Needed: the rear half of a toy robot's hollow head, 200,000 a year. The front half meets it on the upright plane through the body's axis. There its shell is 30.8 mm wide, from 104.4 to 128.5 mm above the floor. A crest 18.6 mm wide rises 0.8 mm above the shell, and ears between 111 and 129 mm make the head 32.8 mm wide; both run on across the plane. The cheeks and the jaw, up to 1.3 mm proud of the shell, end at it. The front half has a 4.8 mm boss at a height of 116 mm, cored 13 mm deep for a 2.3 mm tapping screw with a 4.4 mm head. Below, the torso's roof lies between 101.3 and 102.5 mm, with an opening 12.2 mm wide that runs 5.1 mm back from the plane; the torso closes round it after the head is in. The head takes blows of up to 15 N and must not turn.

This half has to carry the screw and the rear part of the neck. I mould it in ABS as a 1.2 mm shell, rounded to a depth of about 14 mm, with the same shell, ears and crest at the seam as the front half so that these run into each other. Only the front half's cheeks and jaw end in a step there, about 1.3 mm high at the lower corners.

An 8 mm screw can't reach the seam from the outside of the skull. So a tube, 7.4 mm across at the seam, runs in from the back, and its floor lies right at the seam. The screw's head rests on that floor, 1.5 mm thick, and 6.5 mm of thread goes into the front half. The 5 mm well opens slightly toward the back, so its core draws out that way.

The neck is 12 mm wide and 5 mm deep, with side grooves 1.3 mm high for the torso's roof. Its straight flanks in the opening keep the head from turning.

The part in build123d (millimetres):

```python
"""Head back."""

import math
from functools import cache
from build123d import *

SKIN, WALL = 1.2, 1.5  # shells; walls that carry screws and pins
DRAFT = 1
CORE_DRAFT = 0.6
PILOT = 1.8
CLEAR = 2.6
HEAD_ROOM = 5
BOSS = 4.8
TRUNK_TOP = 102.5
HELMET_ROWS = [(0, 15.4, 104.4, 128.5), (6, 15.2, 104.5, 128.1), (11, 14.2, 104.7, 127), (15, 11.8, 105.2, 125.6), (17.6, 8, 107, 124.4), (18.6, 4.5, 110, 123.3)]
SKULL_ROWS = [(0, 15.4, 104.4, 128.5), (5, 15, 104.5, 128.2), (9, 13.8, 105, 127), (12, 11.5, 106.5, 125), (13.8, 7.5, 109.5, 121.5), (14.4, 4, 112.5, 118.5)]
HEAD_FULLNESS = 3.4
VISOR_PLAN = [(15, 5), (13.8, -9.2, 4), (5.6, -16.2, 12)]
JAW_PLAN = [(13, 5), (13, -12.4), (5, -17.4, 9)]
VISOR_OUTLINE = [(9, 103), (9.3, 112), (13.6, 116.5), (13, 122.6), (4.6, 121.4)]
CHEEK_OUTLINE = [(9.4, 105.2), (13.6, 105.6, 1), (15.9, 111, 1), (15.7, 116.5), (12.4, 113.6), (9.6, 111.5)]
EAR_OUTLINE = [(11.4, 124), (14, 110), (16.4, 112, 1), (16.2, 122.5, 3), (13.4, 128.8, 1), (11.4, 129, 0.6)]
HEAD_NECK, HEAD_NECK_DEPTH, HEAD_SCREW_Z = 6, 5, 116


def tan(angle):
    return math.tan(math.radians(angle))


def polar(r, angle, about=(0, 0)):
    return (about[0] + r * math.cos(math.radians(angle)), about[1] + r * math.sin(math.radians(angle)))


def top(z):
    return Plane.XY.offset(z)


def front(y):
    """Sketched in x and z, looking out toward -y."""
    return Plane.XZ.offset(-y)


def flipped(corners):
    return [(-c[0], *c[1:]) for c in reversed(corners)]


def both(corners):
    """A symmetric outline from its right half."""
    return corners + flipped(corners)


def sketch(plane, corners, inset=0):
    """An outline of corners (u, v) or (u, v, radius), drawn inset inside its lines."""
    points = [Vector(c[0], c[1]) for c in corners]
    turn = math.copysign(1, sum(a.cross(b).Z for a, b in zip(points, points[1:] + points[:1])))
    runs = []
    for k, corner in enumerate(corners):
        u, v = (points[k] - points[k - 1]).normalized(), (points[(k + 1) % len(points)] - points[k]).normalized()
        at = points[k] + Vector(-u.Y - v.Y, u.X + v.X) * (turn * inset / (1 + u.dot(v)))
        if len(corner) > 2 and corner[2]:
            r, half = max(corner[2] - inset * math.copysign(1, turn * u.cross(v).Z), 0.25), math.acos(u.dot(v)) / 2
            runs.append((at - u * r * math.tan(half), at + (v - u).normalized() * r * (1 / math.cos(half) - 1), at + v * r * math.tan(half)))
        else:
            runs.append((at,))
    edges = []
    for run, following in zip(runs, runs[1:] + runs[:1]):
        edges += [Edge.make_three_point_arc(*run)] if len(run) > 1 else []
        edges.append(Edge.make_line(run[-1], following[0]))
    return plane * Face(Wire(edges))


def pad(plane, corners, height, draft=0, inset=0, mode=Mode.ADD):
    """An outline extruded from its plane, narrowing by draft."""
    if not draft:
        return extrude(sketch(plane, corners, inset), height, dir=plane.z_dir, mode=mode)
    return loft([sketch(plane, corners, inset), sketch(plane.offset(height), corners, inset + abs(height) * tan(draft))], ruled=True, mode=mode)


def pocket(plane, corners, depth, draft=0, inset=0):
    return pad(plane, corners, depth, draft, inset, Mode.SUBTRACT)


def trim(plane, corners, height, draft=0, inset=0):
    """Keeps what lies inside the extruded outline."""
    return pad(plane, corners, height, draft, inset, Mode.INTERSECT)


def bosses(plane, spots, d, height, draft=0, mode=Mode.ADD):
    """Round bosses of diameter d on their plane, narrowing by draft."""
    seats = [Plane(plane.from_local_coords(tuple(s)), plane.x_dir, plane.z_dir * math.copysign(1, height)) for s in spots]
    rounds = [Solid.make_cone(d / 2, d / 2 - abs(height) * tan(draft), abs(height), s) if draft else Solid.make_cylinder(d / 2, abs(height), s) for s in seats]
    return add(rounds, mode=mode)


def holes(plane, spots, d, depth, draft=0):
    return bosses(plane, spots, d, depth, draft, Mode.SUBTRACT)


def pilots(plane, spots, depth):
    """Cored holes for the tapping screws."""
    return holes(plane, spots, PILOT + 0.1, depth, CORE_DRAFT)


@cache
def head_body(rear, inset=0):
    """Half of the helmet, lofted toward -y through full ovals."""
    rows, ovals = SKULL_ROWS if rear else HELMET_ROWS, []
    for k, (depth, half, low, high) in enumerate(rows):
        nose = (k / (len(rows) - 1)) ** 1.2
        a, b = half - inset * (1 - 0.5 * nose), (high - low) / 2 - inset * (1 - 0.5 * nose)
        ring = [tuple(size * math.copysign(abs(c) ** (2 / HEAD_FULLNESS), c) for size, c in zip((a, b), polar(1, t - 90))) for t in (q * 90 + t for q in range(4) for t in (0, 5, 20, 45, 70, 85))]
        curve = Edge.make_spline([Vector(round(u, 3), inset * nose - depth, (high + low) / 2 + round(v, 3)) for u, v in ring], periodic=True, parameters=list(range(len(ring) + 1)))
        ovals.append(Face(Wire(curve)))
    with BuildPart() as body:
        loft(ovals)
    return body.part


NECK_FOOT, NECK_GROOVE = TRUNK_TOP - SKIN - 1.7, (TRUNK_TOP - SKIN - 0.05, TRUNK_TOP + 0.05)  # the torso's roof lies in the groove
HEAD_NECK_OUTLINE = both([(HEAD_NECK + 2, NECK_FOOT), (HEAD_NECK + 2, NECK_GROOVE[0]), *((HEAD_NECK, z) for z in NECK_GROOVE), (HEAD_NECK + 1.4, NECK_GROOVE[1]), (HEAD_NECK + 1.4, 107)])
HEAD_NECK_ROOM = both([(HEAD_NECK, NECK_FOOT), (HEAD_NECK, 111)])


@cache
def head_room(rear, inset):
    with BuildPart() as room:
        add(head_body(rear, inset))
        if not rear:
            trim(top(100), both(VISOR_PLAN), 35, inset=inset)
            with BuildPart(mode=Mode.PRIVATE) as jaw:
                pad(front(0), both([(11.6, 106.9), (12.6, 109.6)]), 17, DRAFT)
                trim(top(100), both(JAW_PLAN), 15, inset=inset + 0.2)
            add(jaw.part)
        pad(front(0), HEAD_NECK_ROOM, HEAD_NECK_DEPTH - inset, DRAFT, inset)
    return room.part


rear = True

with BuildPart() as crest:
    pad(top(122), both([(9.3, 0), (4.2, -20)] if not rear else [(9.3, 0), (6, -20)]), 10)
    add(head_body(rear, -0.8), mode=Mode.INTERSECT)
with BuildPart() as half:
    add(head_body(rear))
    if not rear:
        with BuildPart(mode=Mode.PRIVATE) as visor:
            pad(front(-20), both(VISOR_OUTLINE), -12, 2)
            pocket(top(100), both(VISOR_PLAN), 30)
        add(visor.part, mode=Mode.SUBTRACT)
        with BuildPart(mode=Mode.PRIVATE) as jaw:
            pad(front(0), both([(9.8, 104.6), (9.8, 111)]), 19, DRAFT)
            trim(top(100), both(JAW_PLAN), 15)
        with BuildPart(mode=Mode.PRIVATE) as cheeks:
            for outline in (CHEEK_OUTLINE, flipped(CHEEK_OUTLINE)):
                pad(front(0), outline, 18, DRAFT)
            trim(top(100), both([(18, 0), (18, -7.5, 6), (12.8, -16.4, 2), (8, -17.6)]), 20)
        add([jaw.part, cheeks.part])
        pad(front(0), both([(4.6, 103.3, 0.6), (5.4, 107.5)]), 18.8, DRAFT)  # chin
        pad(front(-14), both([(4.4, 121.5, 0.8), (5, 124.6, 0.8)]), 5.5, 4)  # brow
    add(crest.part)
    for outline in (EAR_OUTLINE, flipped(EAR_OUTLINE)):
        pad(front(0), outline, 4 if rear else 3, 2)
    pad(front(0), HEAD_NECK_OUTLINE, HEAD_NECK_DEPTH, DRAFT)
    add(head_room(rear, SKIN), mode=Mode.SUBTRACT)
    reach = 13 if rear else 15.5
    bosses(front(0), [(0, HEAD_SCREW_Z)], HEAD_ROOM + 2.4 if rear else BOSS, reach + 0.4, -CORE_DRAFT)
    if rear:
        holes(front(-WALL), [(0, HEAD_SCREW_Z)], HEAD_ROOM, 15, -CORE_DRAFT)
        holes(front(0), [(0, HEAD_SCREW_Z)], CLEAR, WALL)
    else:
        pilots(front(0), [(0, HEAD_SCREW_Z)], 13)

result = half.part
```
